In a PCR instrument this plate travels 33 mm down two columns and presses a heated lid on the samples through springs. A light beam scans through it from above. Datum: centre of the lid.

- Ball bushes at (±110, 95): 28 mm bodies, 6 mm flanges on top, M4 x 16 screws on a 26.9 mm square.
- Lead nut at (0, 95): 16 mm body, 5 mm flange on top, M4 x 16 screws at x = ±13.
- The lid hangs on four 6 mm shoulder screws at (±73, ±30), which slide through the plate. Springs round them, 10 mm outside, push up with 300 N in total. The lid warms by 80 °C and its screws move outward by 0.15 mm.
- The beam needs 108 x 72 mm, centred.
- A peg hangs below (104, -104) on an M6 screw and pushes up with 31 N.
- Keep clear of a 20 mm post at (150, -104).
- 400 a year.

All the interfaces lie in one plane, so a flat plate does: 12 mm aluminium, laser-cut, then drilled and tapped in a jig.

The light takes the middle. A 118 x 82 mm window leaves 5 mm round the beam and makes the front a frame. Behind it the plate widens at 45° into a crossbar 268 mm long for bushes and nut. One corner reaches out to the peg and stays 22 mm from the post.

The load hangs forward of the columns, so the frame's two side bars bend. The weakest place is at the rear spring holes, where 27.4 mm of width remains in each bar. The bar on the peg's side sees (75 N x 60 mm + 31 N x 134 mm) / 658 mm³ = 13 MPa. That is low for aluminium. The thickness also gives the bush screws 10 mm of thread.

The lid's screws slide in 6.6 mm holes. The 0.3 mm round each shoulder takes up the 0.15 mm of growth, so a hot lid doesn't jam. The bushes have 28.4 mm holes and the nut 16.5 mm.

The model, in CadQuery:

```python
"""Carriage."""

import math
import cadquery as cq


def grid(xs, ys):
    return [(x, y) for x in xs for y in ys]


def corners(w, h, at=(0, 0)):
    return grid((at[0] - w / 2, at[0] + w / 2), (at[1] - h / 2, at[1] + h / 2))


def row(count, pitch, middle=0):
    return [middle + (i - (count - 1) / 2) * pitch for i in range(count)]


def polar(radius, angle, at=(0, 0)):
    return at[0] + radius * math.cos(math.radians(angle)), at[1] + radius * math.sin(math.radians(angle))


DOOR_X = 244
BX, BY = DOOR_X, -40
REACH = 150
ARM_ANGLE = 135
PIVOT = (BX + REACH, BY - REACH)
PUSH_AT = polar(65, ARM_ANGLE, PIVOT)
CARRIAGE_T = 12
CLAMP_AT = (BX, 55)
GUIDES = grid(row(2, 220, BX), [CLAMP_AT[1]])
CLEAR = {3: 3.4, 4: 4.5, 5: 5.5, 6: 6.6}
HANGERS, BUSH_PITCH, NUT_PITCH = corners(146, 60), 26.9, 26


def shifted(points, by):
    return [(x + by[0], y + by[1]) for x, y in points]


guides, (px, py) = shifted(GUIDES, (-BX, -BY)), (PUSH_AT[0] - BX, PUSH_AT[1] - BY)
y = CLAMP_AT[1] - BY

window = cq.Workplane("XY").rect(118, 82).extrude(CARRIAGE_T).edges("|Z").fillet(6)

result = (
    cq.Workplane("XY")
    .polyline([(-88, -60), (40, -60), (px, py - 16), (px + 16, py), (88, -60), (88, 25), (134, y - 24), (134, y + 24), (-134, y + 24), (-134, y - 24), (-88, 25)])
    .close()
    .extrude(CARRIAGE_T)
    .edges("|Z")
    .fillet(8)
    .cut(window)
    .faces(">Z")
    .workplane(origin=(0, 0, 0))
    .pushPoints(guides)
    .hole(28.4)
    .pushPoints([(0, y)])
    .hole(16.5)
    .pushPoints(HANGERS + [(px, py)])
    .hole(CLEAR[6])  # with room for the hot platen to grow
    .pushPoints([h for g in guides for h in corners(BUSH_PITCH, BUSH_PITCH, g)] + grid(row(2, NUT_PITCH), [y]))
    .hole(4)
)
```
